Design the body that aligns lens, diodes and board in a sensor; 100,000 a year, no focusing. Datum is its front face, on the axis.

**Ahead:** a lens plate, 1.2 mm thick, with a 7.1 x 1.1 mm central gap. Two polarising films, 0.2 mm thick, lie on its front, one either side of the gap. Its 4.1 mm domes project 0.4 mm rearward, 2.7 mm either side of the axis, and focus 10.6 mm behind the datum. The window's inner face is 1.7 mm ahead, with a keyway 7.2 x 1.1 x 0.4 mm deep.

**Around:** the window's skirt, 11.7 mm bore, and the O-ring on it end 3.5 mm behind the datum and need a stop there. The housing's bore is 15.2 mm, then 14 mm from a shoulder at 7.0 mm. A foil tube of 12.8 mm bore covers the rear from 11 mm.

**Behind:** two diodes, 3 mm bodies reaching 4.2 mm ahead of 3.8 x 1 mm flanges. The 0.8 mm board starts at 18.0 mm, its top 0.25 mm below the axis; its parts start at 22 mm. Black resin will seal behind the diodes and clear resin fills the rest.

No light may cross between the paths inside this body. Each needs a 0.6 mm stop at the focus.

The lens seat, both stops and the diode seats come from one moulding, in black ABS so that no light crosses. Two bores narrow from 4.3 mm at the lens to a 0.6 mm stop at 10.6 mm. Behind each, a 3.2 mm seat centres the diode and a 4.2 mm recess takes its flange. The flange stops at 15.1 mm, leaving the diode's nose 0.3 mm behind the stop.

A divider, 1 x 7 mm, projects 2.0 mm forward through the lens plate and 0.3 mm into the window's keyway. It blocks the direct path and keys both pieces.

The 11.6 mm nose carries the window. The 15 mm collar stops window and O-ring in front and bears on the housing's shoulder behind. The tail, 12.9 mm tapering to 12.6 mm, carries the foil.

At 19.5 mm the body ends short of the board's parts. A slot 1 mm wide and 1.5 mm deep, with a lead-in, takes the board's edge. Hollows from the rear even out the walls and later fill with resin. The mould parts at the collar's front.

The part in CadQuery (millimetres):

```python
"""Optic holder. Two light-tight bores, each with a lens in front, a stop, and a diode behind.
The sensor sees its own light come back from a reflector. The stops keep both fields so narrow
that near white card returns far less than the reflector at 4 m."""

import cadquery as cq
from math import radians, sqrt, tan

DRAFT, INSIDE_R = 0.6, 0.4
SLOPE = tan(radians(DRAFT))
SEAT_L = 10
RIM_H = 0.4
WINDOW_T = 1.7
KEYWAY_L = 0.4
CHANNEL = 2.7  # from the axis
FILM_T = 0.2
PLATE_T = 1.2
LENS_D = 4.1
LENS_R = 5
INDEX = 1.489
DIVIDER_T, DIVIDER_W, PLAY = 1, 7, 0.1
END_PLAY = 0.3  # behind the window and before the diodes
CONIC = INDEX**2 - 1  # a hyperbola, which has no spherical aberration
LENS_SAG = [(r, (sqrt(LENS_R**2 + CONIC * r**2) - LENS_R) / CONIC) for r in (LENS_D * i / 12 for i in range(7))]
LENS_RISE = LENS_SAG[-1][1]
FOCUS = LENS_R / (INDEX - 1)
FILM_AT = WINDOW_T - RIM_H + END_PLAY
HOLDER_AT = FILM_AT + FILM_T + PLATE_T
DIODE_L = 4.2
LEG = 0.5
HOLDER_L, NOSE_D, NOSE_L, COLLAR_D, TAIL_D = 19.5, 11.6, 3.5, 15, 12.9
CONE_MOUTH, CONE_END, STOP_MOUTH, STOP_D, STOP_T = 4.3, 3, 1.6, 0.6, 1
DIODE_SEAT, FLANGE_SEAT = 3.2, 4.2
CORE_D, CORE_CLEAR, CORE_CORNER, CORE_FLOOR = 10, 6.2, 0.7, 1.3
SLOT_W, SLOT_L, SLOT_LEAD_IN = 1, 1.5, 0.3
COLLAR_END = SEAT_L - HOLDER_AT
STOP_Z = round(LENS_RISE + FOCUS - STOP_T, 1)
FLANGE_Z = STOP_Z + STOP_T + END_PLAY + DIODE_L
BOARD_T = 0.8
BOARD_MID = -(LEG + BOARD_T) / 2  # the diodes' legs lie flat on its top
CHANNELS = [(CHANNEL, 0), (-CHANNEL, 0)]

nose, collar, tail = NOSE_D / 2, COLLAR_D / 2, TAIL_D / 2
collar_end = collar - SLOPE * (COLLAR_END - NOSE_L)
seat, flange = DIODE_SEAT / 2, FLANGE_SEAT / 2
channel = (
    cq.Workplane("XZ")
    .polyline([
        (0, 0), (CONE_MOUTH / 2, 0), (CONE_END / 2, STOP_Z), (STOP_MOUTH / 2, STOP_Z),
        (STOP_D / 2, STOP_Z + STOP_T), (seat, STOP_Z + STOP_T), (seat + SLOPE * DIODE_L, FLANGE_Z),
        (flange, FLANGE_Z), (flange + SLOPE * (HOLDER_L - FLANGE_Z), HOLDER_L), (0, HOLDER_L)])
    .close()
    .revolve()
)


def core_outline(z):
    lean = SLOPE * (HOLDER_L - z)
    return (
        cq.Sketch()
        .circle(CORE_D / 2 - lean)
        .push(CHANNELS)
        .circle(CORE_CLEAR / 2 + lean, mode="s")
        .reset()
        .push([(0, CORE_D / 2)])
        .rect(CORE_D, CORE_D, mode="i")
        .reset()
        .vertices()
        .fillet(CORE_CORNER - lean)
        .reset()
        .moved(cq.Location(cq.Vector(0, 0, z)))
    )


# the cores even out the walls and key the holder into the resin
core = cq.Workplane("XY").placeSketch(core_outline(CORE_FLOOR), core_outline(HOLDER_L)).loft(ruled=True)

holder = (
    cq.Workplane("XZ")
    .polyline([
        (0, 0), (nose - SLOPE * NOSE_L, 0), (nose, NOSE_L), (collar, NOSE_L), (collar_end, COLLAR_END),
        (tail, COLLAR_END), (tail - SLOPE * (HOLDER_L - COLLAR_END), HOLDER_L), (0, HOLDER_L)])
    .close()
    .revolve()
    .edges("%CIRCLE")
    .filter(lambda e: min(abs(e.radius() - nose), abs(e.radius() - tail)) < 1e-4)  # both roots of the collar
    .fillet(INSIDE_R)
)
for x, y in CHANNELS:
    holder = holder.cut(channel.translate((x, y, 0)))

# the divider reaches into the window's keyway
divider = (
    cq.Workplane("XY")
    .slot2D(DIVIDER_W, DIVIDER_T, 90)
    .extrude(-(PLATE_T + FILM_T + END_PLAY + KEYWAY_L - PLAY), taper=DRAFT)
)
holder = holder.union(divider).cut(core).cut(core.mirror("XZ"))

# slot for the board, and its lead-in
board = cq.Workplane("YZ", origin=(0, BOARD_MID, HOLDER_L))
holder = holder.cut(board.rect(SLOT_W, 2 * SLOT_L).extrude(tail, both=True))
holder = holder.cut(board.polygon(4, SLOT_W + 2 * SLOT_LEAD_IN).extrude(tail, both=True))

result = holder
```
